This cover closes the rear of a drone's hollow spine and carries the handle that locks its two batteries. Measure from the middle of its outer face, which is level with the batteries' ends. The spine ends 12 mm further in. Two bosses on it, 38 mm above and below the middle, end 6 mm in and take 2.9 mm tapping screws with 5.5 mm heads. The batteries leave 28 mm of width, but two rails on the deck, 2.8 mm high, leave only 24.6 mm at the foot; deck and roof leave 96 mm of height.

The handle turns on a 4 mm shoulder screw with a 4 mm long M3 end, its shoulder seated at the outer face. It carries two opposite teeth, 5 mm wide, that reach 1.6 mm in. Springs push their outer edges to 11.4 mm radius; pressing brings them to 8.4. The handle must lock level, turn 90 degrees anticlockwise once the teeth are pressed, and stay open there. Locked, it must hold 1.5 N m. Rain and dust outside; 20,000 a year.

The cover is a closed face with a lock in it, so I mould it in PC-ABS as a shallow box, 24 x 94 mm and 12 mm deep, with 1.8 mm walls and rounded inner corners.

The lock is a pair of tracks sunk into the face. Each begins with a square notch, 5.2 mm wide, for a tooth. Pressed to 8.4 mm, the tooth clears the track's 9.2 mm radius and swings a quarter turn, to a shallow round rest that holds the handle open but lets it cam out again. At 1.5 N m each tooth pushes with about 73 N on 2.6 x 1.6 mm of notch, or 18 MPa, which PC-ABS bears.

Behind the tracks a 21 x 24 mm pad leaves a 1.5 mm floor, so the tracks let no water in. A central boss, 7 mm deep, takes a melted-in M3 insert, since the handle's screw would wear a plastic thread. The two fixing screws sit in 6.4 mm wells, with their heads below the face.

The part in CadQuery (millimetres):

```python
"""Tail cover. Ends the spine and carries the battery handle; z = 0 is its outer face."""

import cadquery as cq

DECK_Z = 288
WALL, COVE = 1.8, 0.9  # of the covers, and the radius in their inside corners
BAND_Z = 384
SPINE_REAR = -106
TAIL_X = -118
TAIL_H = BAND_Z - DECK_Z - 2 * COVE
TOOTH_W = 5
TRACK_R = 9.2
TRACK_FLOOR = 3.3
TAIL_SCREWS = [(0, 38), (0, -38)]
TAIL_SEAT = -6


def rect(width, height, radius):
    return cq.Sketch().rect(width, height).vertices().fillet(radius)


def handle_track():
    """The way of one of the handle's teeth: a square notch that locks it, a smooth quarter circle, and a shallow rest that holds the handle open."""
    edge = -TOOTH_W / 2
    middle = (13 + edge) / 2
    return (
        cq.Sketch()
        .circle(TRACK_R)
        .push([(0, 4.9)])
        .circle(11 / 2)
        .reset()
        .push([(13 / 2, 0.2 / 2)])
        .rect(13, TOOTH_W + 0.2)
        .reset()
        .push([(middle, middle)])
        .rect(13 - edge, 13 - edge, mode="i")
        .reset()
        .circle(4, mode="s")
        .clean()
    )


deep = TAIL_X - SPINE_REAR
rim = cq.Workplane("XY", origin=(0, 0, deep))
inside = cq.Workplane("XY", origin=(0, 0, -WALL))
outside = cq.Workplane("XY")

# The room in the moulding, with the edges of its highest face rounded.
room = (
    rim.placeSketch(rect(24 - 2 * WALL, TAIL_H - 2 * WALL, 1.5))
    .extrude(-WALL - deep, taper=1)
    .faces(">Z")
    .edges()
    .fillet(COVE)
)

track = handle_track()
tracks = outside.placeSketch(
    track, track.moved(cq.Location((0, 0, 0), (0, 0, 1), 180))
).extrude(-WALL)

result = (
    rim.placeSketch(rect(24, TAIL_H, 3))
    .extrude(-deep, taper=1)
    .cut(room)
    .union(inside.pushPoints(TAIL_SCREWS).circle(9.4 / 2).extrude(TAIL_SEAT + WALL, taper=1))
    .union(inside.rect(21, 24).extrude(WALL - TRACK_FLOOR, taper=1))
    .union(inside.circle(8 / 2).extrude(WALL - 7, taper=1))
    .cut(tracks)
    .cut(outside.pushPoints(TAIL_SCREWS).circle(6.4 / 2).extrude(TAIL_SEAT + 2, taper=1))
    .cut(outside.pushPoints(TAIL_SCREWS).circle(3.2 / 2).extrude(TAIL_SEAT))
    .cut(outside.circle(4.04 / 2).extrude(-7, taper=0.52))
)
```
